This part insulates the rear half of a twelve-tooth stator and carries the driver board. Heights run from the core's rear face; 20,000 a year.

- Core: 22 mm long, teeth 5 mm wide from 15° every 30°, slots from 31.5 to 44.5 mm from the axis, measured along a tooth, with mouths 3.2 mm wide into the 60 mm bore. A similar part enters from the front. There is a 2.6 mm hole at 105°, radius 47.2 mm.
- Coils: 99 turns of 0.72 mm wire over enamel, up to eight layers, at 100 C.
- Board: 1.6 mm thick, underside at height 9, pressed toward the core by soft pads and, when the lead is plugged in, by the plug at 90°, radius 36 mm. Three 2.2 mm tapping screws at 75°, 195° and 345° and a 2.6 mm hole at 105°, all at radius 47.2 mm.
- Six terminals at 30° and every 60°, radius 47 mm, feet 3 × 0.8 mm and 3 mm long.
- M3 screws pass at 15°, 135° and 255°, radius 48.3 mm.
- It must not feed a fire.

Hot copper and a fire requirement lead to flame-retardant, glass-filled PBT. The many small features lead to injection moulding, all drawn along the axis.

Liners 1.05 mm thick reach 10.7 mm into the slots. Two such parts take up 21.4 of the core's 22 mm, so their ends do not meet and hold either part off the steel. Over each tooth the cover is 1.5 mm thick with 1 mm rounds for the wire. Eight layers above it reach 1.5 + 8 × 0.72 = 7.3 mm, so the cheeks are 7.5 mm high.

Three posts hold the board at 9 mm, each webbed to its cheek. Four thin rests on the inner cheeks take the push of the pads and the plug near the board's middle. One peg goes 3 mm down into the core and 13 mm up through the board, so both are clocked by the same feature. The terminals press into sockets 4 mm high. Notches at the rim let the M3 screws past.

The model, in build123d:

```python
"""Rear insulator."""

import functools
import math
from build123d import *

LEAD_IN = 0.5
TIES = (15, 135, 255)
TIE_R = 48.3
TIE_PASS = 4
STATOR_BORE = 60
TEETH, TOOTH_W, TOOTH_TIP_X, SLOT_FLOOR_X, SLOT_MOUTH, SLOT_CORNER = 12, 5, 31.5, 44.5, 3.2, 0.4
TOOTH_PITCH = 360 / TEETH
TOOTH_ANGLES = [(k + 0.5) * TOOTH_PITCH for k in range(TEETH)]
PEG_ANGLE = 105
PEG_D = 2.4
PEG_IN = 3
PEG_OUT = 13
LINER_T, LINER_PLAY, LINER_H, PLASTIC_DRAFT = 1.05, 0.05, 10.7, 0.5  # the liners' ends stay apart down to a stack of 21.4
END_T, END_D, END_RING_D, END_ROUND = 1.5, 100, 92.4, 1
CHEEK_H, CHEEK_T, INNER_CHEEK_W, OUTER_CHEEK_W = 7.5, 1.2, 13, 14
LINED = LINER_T + LINER_PLAY
COIL_IN_X, COIL_OUT_X, COIL_HALF_W = TOOTH_TIP_X + LINED, SLOT_FLOOR_X - LINED, TOOTH_W / 2 + LINED
POSTS, POST_R, POST_D, POST_H, POST_HOLE = (75, 195, 345), 47.2, 5.4, 9, 1.85
RESTS, REST_T, REST_W = (15, 105, 255, 285), 0.9, 8
PINS, PIN_R, PIN_T, PIN_PRESS = (210, 270, 330, 30, 90, 150), 47, 0.8, 0.02
PIN_FOOT_W = 3
PIN_FOOT_L = 3
SOCKET_T, SOCKET_W, SOCKET_H = 2.8, 5.2, 4
BASE = (Align.CENTER, Align.CENTER, Align.MIN)


def tan(degrees):
    return math.tan(math.radians(degrees))


def polar(r, degrees):
    return r * math.cos(math.radians(degrees)), r * math.sin(math.radians(degrees))


def turned(*points, rounds=None):
    """A solid of revolution about z from (radius, z) corners; rounds gives the radius at some of them, by index."""
    with BuildPart() as solid:
        with BuildSketch(Plane.XZ) as section:
            with BuildLine():
                Polyline(*points, close=True)
            make_face()
            for k, radius in (rounds or {}).items():
                fillet(section.vertices().sort_by_distance((*points[k], 0))[0], radius)
        revolve(axis=Axis.Z)
    return solid.part


def slot_plan(inset):
    """One slot between the teeth at 0 and at one pitch, drawn in from the steel by inset."""
    tip, floor, flank, half = TOOTH_TIP_X + inset, SLOT_FLOOR_X - inset, TOOTH_W / 2 + inset, TOOTH_PITCH / 2
    side = [Vector(tip, flank), Vector(floor, flank)]
    other = [Vector(p.X, -p.Y).rotate(Axis.Z, TOOTH_PITCH) for p in side[::-1]]
    with BuildSketch() as slot:
        Polygon((tip, tip * tan(half)), *side, (floor, floor * tan(half)), *other, align=None)
        fillet([slot.vertices().sort_by_distance(p)[0] for p in side + other], SLOT_CORNER)
    return slot.sketch


def slot_mouth(width):
    with BuildSketch() as mouth:
        with Locations(polar(STATOR_BORE / 2 - 1, TOOTH_PITCH / 2)):
            Rectangle(7, width, rotation=TOOTH_PITCH / 2, align=(Align.MIN, Align.CENTER))
    return mouth.sketch


def tie_notches(width):
    """Open outward, for the tie screws to pass."""
    with BuildSketch() as notches:
        with Locations(*[Rot(0, 0, a) * Pos(TIE_R + width / 2, 0) for a in TIES]):
            SlotCenterToCenter(width, width)
    return notches.sketch


@functools.cache
def insulator_frame():
    """End ring, tooth covers and cheeks above z = 0, the stack's face; twelve slot liners below it."""
    steel, room, mouth = slot_plan(LINER_PLAY), slot_plan(LINED), slot_mouth(SLOT_MOUTH + 1)
    with BuildPart() as tooth:
        with BuildSketch(Plane.YZ.offset(COIL_IN_X - CHEEK_T / 2)) as cover:
            Rectangle(2 * COIL_HALF_W, END_T, align=(Align.CENTER, Align.MIN))
            fillet(cover.vertices().group_by(Axis.Y)[-1], END_ROUND)
        extrude(amount=COIL_OUT_X - COIL_IN_X + CHEEK_T)
        with BuildSketch():
            with Locations((COIL_IN_X - CHEEK_T / 2, 0)):
                RectangleRounded(CHEEK_T, INNER_CHEEK_W, 0.4)
            with Locations((COIL_OUT_X + CHEEK_T / 2, 0)):
                RectangleRounded(CHEEK_T, OUTER_CHEEK_W, 0.4)
        extrude(amount=CHEEK_H, taper=2 * PLASTIC_DRAFT)
        with BuildSketch():
            add(steel)
            add(room, mode=Mode.SUBTRACT)
            add(mouth, mode=Mode.SUBTRACT)
        extrude(amount=-LINER_H, taper=PLASTIC_DRAFT)
    with BuildPart() as frame:
        with BuildSketch():
            Circle(END_RING_D / 2)
            RegularPolygon(COIL_OUT_X, TEETH, major_radius=False, mode=Mode.SUBTRACT)
        extrude(amount=END_T)
        with PolarLocations(0, TEETH, TOOTH_ANGLES[0]):
            add(tooth.part)
    return frame.part


sockets = [Rot(0, 0, a) * Pos(PIN_R, 0) for a in PINS]
with BuildPart() as insulator:
    add(insulator_frame())
    with BuildSketch():
        Circle(END_D / 2)
        Circle(END_RING_D / 2, mode=Mode.SUBTRACT)
        add(tie_notches(TIE_PASS), mode=Mode.SUBTRACT)
    extrude(amount=END_T)
    # Posts for the board, each webbed to its cheek, and the peg that enters the core on one side and the board on the other
    with BuildSketch(), Locations(*[Rot(0, 0, a) * Pos(COIL_OUT_X + CHEEK_T / 2, 0) for a in POSTS]):
        Rectangle(2 * CHEEK_T, POST_D - CHEEK_T, align=(Align.MIN, Align.CENTER))
    extrude(amount=CHEEK_H, taper=2 * PLASTIC_DRAFT)
    with Locations(*[polar(POST_R, a) for a in POSTS]):
        Cone(POST_D / 2, POST_D / 2 - POST_H * tan(PLASTIC_DRAFT), POST_H, align=BASE)
        with Locations((0, 0, END_T + 1)):
            Cone(POST_HOLE / 2, POST_HOLE / 2 + 0.06, POST_H - END_T - 1, align=BASE, mode=Mode.SUBTRACT)
    with Locations(polar(POST_R, PEG_ANGLE)):
        tip, peg = PEG_D / 2 - LEAD_IN, PEG_D / 2
        add(turned((0, -PEG_IN), (tip, -PEG_IN), (peg - 0.03, 1 - PEG_IN), (peg, 0), (peg - 0.11, PEG_OUT - 1), (tip, PEG_OUT), (0, PEG_OUT)))
    # Rests, which take the push of the thermal pads and the plug off the solder
    with BuildSketch(Plane.XY.offset(CHEEK_H)):
        with Locations(*[Rot(0, 0, a) * Pos(COIL_IN_X - CHEEK_T / 2, 0) for a in RESTS]):
            RectangleRounded(REST_T, REST_W, 0.3)
    extrude(amount=POST_H - CHEEK_H, taper=2 * PLASTIC_DRAFT)
    # Sockets for the terminals' feet
    with BuildSketch(), Locations(*sockets):
        RectangleRounded(SOCKET_T, SOCKET_W, 0.6)
    extrude(amount=SOCKET_H, taper=2 * PLASTIC_DRAFT)
    with BuildSketch(Plane.XY.offset(SOCKET_H)), Locations(*sockets):
        Rectangle(PIN_T - PIN_PRESS, PIN_FOOT_W - PIN_PRESS)
    extrude(amount=-PIN_FOOT_L, mode=Mode.SUBTRACT)

result = insulator.part
```
